This part is the supporting surface of a fixed 1U shelf in a 19-inch cabinet. It sits between two side rails that are already on the posts.

Datum: rack centreline, front face of the front posts, underside of the mounting ears.

- Rails: inner faces 442 mm apart, each free to give 1 mm outward until its post screws are tight; top faces 42.1 mm up, level from 224 to 233.5 mm out, running from 15.5 to 643.5 mm back, narrower over the first 10 mm.
- Each rail has three 6 mm holes for M5 screws, 110, 330 and 545 mm back and 21.8 mm up. The screws' toothed heads, 9.5 mm across, sit inside the tray and carry its earth bond, so they need bare steel under them.
- Posts: 450 mm apart, 3 mm thick, with cage nuts reaching 8 mm further in. The rear posts' rear face may be as near as 659 mm.
- Height room: from 0.4 mm below the datum to 44.0 mm above, also under load.
- Load: 785 N spread evenly; no lasting set after 980 N.
- Equipment: up to 380 x 580 mm, often much narrower, cooled by rising air through at least 10% of the surface.
- Quantity: 4,000 a year.

Narrow equipment needs a full deck, and 785 N over a 439 mm span needs stiff edges. I bend the tray from 1.5 mm S355MC: turret punched, press braked, welded at the rear corners and powder coated. A 9 mm round land about each screw hole, on the inside of the wall, is masked and stays bare for the earth bond.

- The walls stand 442 mm over their outsides and turn outward into flanges that lie on the rails. The flanges stop 10 mm short of both ends, clear of the cage nuts.
- The deck's underside is 12 mm up. Flat and simply supported, it would sag about 22 mm, so both ends are folded 12.5 mm high with a 6.7 mm return.
- The front folds down to let equipment slide on. The rear folds up to stop it, and its return reaches within 0.4 mm of each wall for welding.
- Three rows of 42 slots, 55 x 6 mm, open 14% of the deck. They run across the shelf, so 9 mm strips span from wall to wall.
- Round-ended reliefs free the folds from the wall bends.

The model, in CadQuery:

```python
"""Tray. y = 0 is its front edge, 2.5 mm behind the front face of the front posts; x and z start at the brief's datum."""

import cadquery as cq

T = 1.5  # sheet, all pieces
R = 1.5  # inside radius of every bend, as a 9 mm vee gives it
BEND = R + T  # outside radius
PANEL_W = 482.6
PANEL_H = 43.6
TRAY_W = 442
TRAY_L = 655
TRAY_H = PANEL_H
FLANGE_W = 15.5
FLANGE_BACK = 10  # the flanges stop short of both ends, clear of the posts and cage nuts
FLANGE_CORNER = 5
DECK_Z = 13.5
FOLD_W = TRAY_W - 2 * BEND
FOLD_H = 12.5
FOLD_RETURN = 6.7
WELD_GAP = 0.4  # the rear edge's return is TIG welded to both walls before coating
RETURN_W = TRAY_W - 2 * (T + WELD_GAP)
RELIEF = 5  # corner reliefs in the walls' bends
RELIEF_R = 1.6  # their round ends
VENT_L = 55
VENT_W = 6
VENT_PITCH = 15
VENT_COUNT = 42
VENT_ROWS = 3
VENT_ROW_PITCH = 178.5
SCREW_HOLE = 6  # takes up the scatter of two bends and the coat
SCREW_PITCH = 215
SCREW_KEY = 5  # the front screws stand so much further forward, and a tray turned end for end misses its holes
SCREW_YS = [TRAY_L / 2 - SCREW_PITCH - SCREW_KEY, TRAY_L / 2, TRAY_L / 2 + SCREW_PITCH]
SCREW_Z = PANEL_H / 2
SIDES = {"right": 1, "left": -1}

deck = DECK_Z - T / 2
rim, slit = TRAY_W / 2 - T + FLANGE_W, RELIEF - RELIEF_R


def front_fold(width):
    """The front edge, folded down and back."""
    return (
        cq.Workplane("YZ")
        .moveTo(slit, DECK_Z)
        .hLineTo(BEND)
        .tangentArcPoint((-BEND, -BEND))
        .vLine(2 * BEND - FOLD_H)
        .tangentArcPoint((BEND, -BEND))
        .hLineTo(FOLD_RETURN)
        .vLine(T)
        .hLineTo(BEND)
        .tangentArcPoint((-R, R))
        .vLine(FOLD_H - 2 * BEND)
        .tangentArcPoint((R, R))
        .hLineTo(slit)
        .close()
        .extrude(width / 2, both=True)
    )


def rear_fold(width):
    """The rear edge, folded up and forward: the front one turned end for end."""
    return front_fold(width).rotate((0, TRAY_L / 2, deck), (1, TRAY_L / 2, deck), 180)


# deck, walls and top flanges
tray = (
    cq.Workplane("XZ")
    .moveTo(0, DECK_Z - T)
    .hLineTo(FOLD_W / 2)
    .tangentArcPoint((BEND, BEND))
    .vLineTo(TRAY_H - BEND)
    .tangentArcPoint((R, R))
    .hLineTo(rim)
    .vLine(T)
    .hLineTo(TRAY_W / 2 + R)
    .tangentArcPoint((-BEND, -BEND))
    .vLineTo(DECK_Z + R)
    .tangentArcPoint((-R, -R))
    .hLineTo(0)
    .close()
    .extrude(-TRAY_L)
    .mirror("YZ", union=True)
)

# room for the posts and cage nuts
ends = [(0, 0), (0, TRAY_L)]
tray = tray.cut(
    cq.Workplane("XY", origin=(0, 0, TRAY_H))
    .pushPoints(ends)
    .box(PANEL_W, 2 * FLANGE_BACK, 2 * BEND)
)
tray = tray.edges("|Z").edges("<X or >X").fillet(FLANGE_CORNER)

# corner reliefs, and room for the end folds
tray = tray.cut(
    cq.Workplane("XY").pushPoints(ends).box(TRAY_W, 2 * slit, 2 * (DECK_Z + R))
)

# front edge folded down and back, rear edge up and forward
tray = tray.union(front_fold(FOLD_W)).union(rear_fold(FOLD_W))

# the rear return reaches the walls
rear_return = rear_fold(RETURN_W).intersect(
    cq.Workplane("XY", origin=(0, TRAY_L, DECK_Z - T + FOLD_H - BEND)).box(
        TRAY_W, 4 * FOLD_RETURN, FOLD_H, centered=(True, True, False)
    )
)
tray = tray.union(rear_return)

# round ends of the reliefs, fanned out round the walls' bends
for s in SIDES.values():
    for y in (slit, TRAY_L - slit):
        bend_axis = cq.Plane((s * FOLD_W / 2, y, DECK_Z + R), (0, 1, 0), (s, 0, -1))
        relief = (
            cq.Workplane(bend_axis)
            .workplane(offset=R / 2)
            .ellipse(RELIEF_R, 0.95 * R / 2)
            .workplane(offset=BEND)
            .ellipse(RELIEF_R, 0.95 * (BEND + R / 2))
            .loft(combine=False)
        )
        tray = tray.cut(relief)

# vents
vents = (
    cq.Workplane("XY", origin=(0, TRAY_L / 2, DECK_Z))
    .rarray(VENT_ROW_PITCH, VENT_PITCH, VENT_ROWS, VENT_COUNT)
    .slot2D(VENT_L, VENT_W)
    .extrude(-T)
)
tray = tray.cut(vents)

# screw holes in both walls
screws = (
    cq.Workplane("YZ")
    .pushPoints([(y, SCREW_Z) for y in SCREW_YS])
    .circle(SCREW_HOLE / 2)
    .extrude(TRAY_W / 2, both=True)
)
tray = tray.cut(screws)

result = tray
```
